- Keeps plates on the pivot shafts of a toy excavator, and also serves as a spacer inside it.
- Shaft: plain steel, 2.5 mm, with 0.3 mm end chamfers.
- As end stop: sits against a 3 mm plate with a hole of 2.7 mm.
- As spacer, from a datum at one plate's inner face: one ring goes into a gap of 4.0 mm, and elsewhere two in a row go into 6.9 mm. Nothing may be clamped.
- Load along the shaft: less than 1 N of arm weight, for years.
- A child of 8 pushes it on from either end and pulls it off again, without tools.
- Room: 9 mm diameter.
- Sixteen in each toy, 320,000 a year. Up to €5,000 of dedicated tooling can be paid for.

Small fingers have to push this on, yet it must still hold after years on the shaft. A soft plastic with a short grip does both, so the ring is moulded in LDPE. The numbers justify one mould.

The bore is 2.3 mm, 0.2 mm under the shaft, but only over a land of 1.3 mm. I expect about 15 N to push it on and roughly half of that to remain once the plastic has relaxed. Both figures need testing. From each end a funnel opens to 3 mm, so the ring starts easily either way round.

The length of 3.3 mm comes from the gaps: two rings leave 0.3 mm free in 6.9 mm, and one leaves 0.7 mm in 4 mm. The outside is 6 mm with 1° of draft from the flat parting face, and a 0.3 mm chamfer at the small end. Two core pins form the bore and meet at the end of the land.

The model, in FreeCAD:

```python
"""Ring."""

import math
import FreeCAD as App
import Part
from FreeCAD import Vector

SHAFT_D = 2.5
RING_D, RING_L, RING_CHAMFER, RING_DRAFT = 6, 3.3, 0.3, 1
RING_BORE, RING_LAND, RING_MOUTH = SHAFT_D - 0.2, 1.3, SHAFT_D + 0.5

draft = math.radians(RING_DRAFT)
top, funnel = RING_D / 2 - RING_L * math.tan(draft), (RING_L - RING_LAND) / 2
section = Part.Face(Part.makePolygon([
    Vector(RING_MOUTH / 2, 0, 0),
    Vector(RING_D / 2, 0, 0),
    # the chamfer is measured along the drafted side
    Vector(top + RING_CHAMFER * math.sin(draft), 0, RING_L - RING_CHAMFER * math.cos(draft)),
    Vector(top - RING_CHAMFER, 0, RING_L),
    Vector(RING_MOUTH / 2, 0, RING_L),
    Vector(RING_BORE / 2, 0, RING_L - funnel),
    Vector(RING_BORE / 2, 0, funnel),
    Vector(RING_MOUTH / 2, 0, 0),
]))
ring = section.revolve(Vector(0, 0, 0), Vector(0, 0, 1), 360)

result = ring
Part.show(result)
```
